- Joins a drone's thin formed shell to the flat pan beneath it, at the front left. The shell must come off with the pan left in place.
- Datum: the shell's rim plane, z = 0, on the joint's own vertical axis.
- Pan: top face at z = 1, 1 mm thick, with a 3.4 mm hole on the axis for a 2.9 x 9.5 mm tapping screw from below.
- Shell: 1.3 mm ASA. Its inner face is about 21 mm above the datum on the axis and falls outward at about 28°, slightly curved.
- No screw may show on the shell's outside.
- Load: air forces and handling. Outdoors.
- 20 a year.

The top has to match a sloping, curved skin, which printing gives at no extra cost. PA12 powder also holds a tapping screw well.

The block is a plain round pillar, 16 mm across and about 20 mm tall on its axis. Its top is the shell's own inner surface, lowered by 0.2 mm to leave room for adhesive. The sloping face gives about 230 mm² of bond, and nothing shows outside.

A 2.3 mm pilot hole, 10 mm deep, rises from the flat foot. The screw bites 8.5 mm after the pan. Even on its low side the block is about 16 mm tall, so the hole stays well below the skin. The same screw holds the block in place on the pan while the shell is bonded to it. It does not aim the sloping top, though: a block turned 10° off stands about 0.7 mm out of line at its edge. So the shell is first laid on dry, the block is turned by hand, through the shell's opening, until its top lies flat against the skin, and it is held there while the screw is tightened, which would otherwise turn it again.

The part in FreeCAD (millimetres):

```python
"""Front left block."""

import math
import FreeCAD as App
import Part
from FreeCAD import Vector

PILOT = 2.3  # for 2.9 tapping screws in nylon
BOND = 0.1
SHELL_T = 1.3
PAN_T = 1
SHELL = [  # from nose to tail: rim x, y; edge of the opening x, y, z; lift of the skirt; height of the shoulder
    (515, 0, 456, 0, 28, 14, 22), (489, 36, 438, 24, 29, 14, 23), (405, 85, 378, 50, 31, 14, 25), (285, 128, 278, 75, 33, 14, 27),
    (95, 170, 95, 93, 36, 14, 28), (-90, 198, -75, 96, 40, 14, 30), (-245, 213, -185, 90, 52, 16, 36), (-326, 190, -280, 72, 70, 22, 55),
    (-384, 104, -340, 39, 84, 30, 70), (-402, 0, -358, 0, 88, 32, 72)]
BLOCK_D, FRONT_BLOCK, MIDDLE_BLOCK, REAR_BLOCK = 16, (390, 68), (-138, 112), (-235, 178)


def side_curve(half, side=1):
    """A smooth line through points of the left side, from nose to tail."""
    points = [Vector(x, side * y, z) for x, y, z in half]
    last = len(points) - 1
    # slopes at the points of a cubic spline with one unit of parameter per span
    slopes, factors = [Vector(0, points[1].y, 0)], [0.0]
    for i in range(1, last):
        factors.append(1 / (4 - factors[-1]))
        slopes.append(((points[i + 1] - points[i - 1]) * 3 - slopes[-1]) * factors[-1])
    slopes.append(Vector(0, -points[-2].y, 0))
    for i in range(last - 1, 0, -1):
        slopes[i] = slopes[i] - slopes[i + 1] * factors[i]
    poles = [points[0], points[0] + slopes[0] * (1 / 3)]
    poles += [points[i] * 2 - points[i + 1] + (slopes[i] * 2 + slopes[i + 1]) * (1 / 3) for i in range(1, last)]
    poles += [points[-1] - slopes[-1] * (1 / 3), points[-1]]
    curve = Part.BSplineCurve()
    curve.buildFromPolesMultsKnots(poles, [4] + [1] * (last - 1) + [4], [float(k) for k in range(last + 1)], False, 3)
    return curve.toShape()


def closed_curve(half):
    return Part.Wire([side_curve(half), side_curve(half, -1)])


def loft(rings):
    return Part.makeLoft([closed_curve(ring) for ring in rings], True, False, False, 8)


def flank(row, t):
    """The shell's section from the rim (t = 0) to the edge of the opening (t = 1)."""
    rim, edge = Vector(row[0], row[1], 0), Vector(row[2], row[3], 0)
    guide = (rim, rim + (edge - rim) * 0.05 + Vector(0, 0, row[5]), rim + (edge - rim) * 0.5 + Vector(0, 0, row[6]), edge + Vector(0, 0, row[4]))
    return sum((point * (math.comb(3, k) * t ** k * (1 - t) ** (3 - k)) for k, point in enumerate(guide)), Vector())


def shell_bodies():
    """The shell's outer body and the room in it. Their crown lies within the shell's opening, clear of this block."""
    crown = [Vector(0.9 * row[2] + 5, 0.3 * row[3], 68 - 0.07 * (0.9 * row[2] + 5)) for row in SHELL]
    rings = [[flank(row, t) for row in SHELL] for t in (0, 0.15, 0.3, 0.5, 0.7, 0.87, 1.04)] + [crown]
    outer = loft(rings)
    skin = max(outer.Faces, key=lambda face: face.CenterOfMass.y)
    surface = skin.Surface
    curves = [side_curve(ring) for ring in rings]
    rings = [[curve.valueAt(k / 2) for k in range(2 * len(SHELL) - 1)] for curve in curves]
    inner = [[p - skin.normalAt(*surface.parameter(p)) * SHELL_T for p in ring] for ring in rings[:-1]]
    inner.append([p - Vector(0, 0, SHELL_T) for p in rings[-1]])
    inner[0] = [Vector(p.x, p.y, -0.5) for p in inner[0]]
    inner = [[Vector(p.x, p.y if 0 < k < len(ring) - 1 else 0, p.z) for k, p in enumerate(ring)] for ring in inner]
    return outer, loft(inner)


def shell_block(x, y):
    """Screwed to the pan from below, which holds it in place while it is bonded under the shell"""
    block = Part.makeCylinder(BLOCK_D / 2, 80, Vector(0, 0, PAN_T))
    block = block.common(shell_bodies()[1].translated(Vector(-x, -y, -2 * BOND)))
    return block.cut(Part.makeCylinder(PILOT / 2, 10, Vector(0, 0, PAN_T)))


BLOCKS = [(x, side * y) for x, y in (FRONT_BLOCK, REAR_BLOCK, MIDDLE_BLOCK) for side in (1, -1)]

result = shell_block(*BLOCKS[0])
Part.show(result)
```
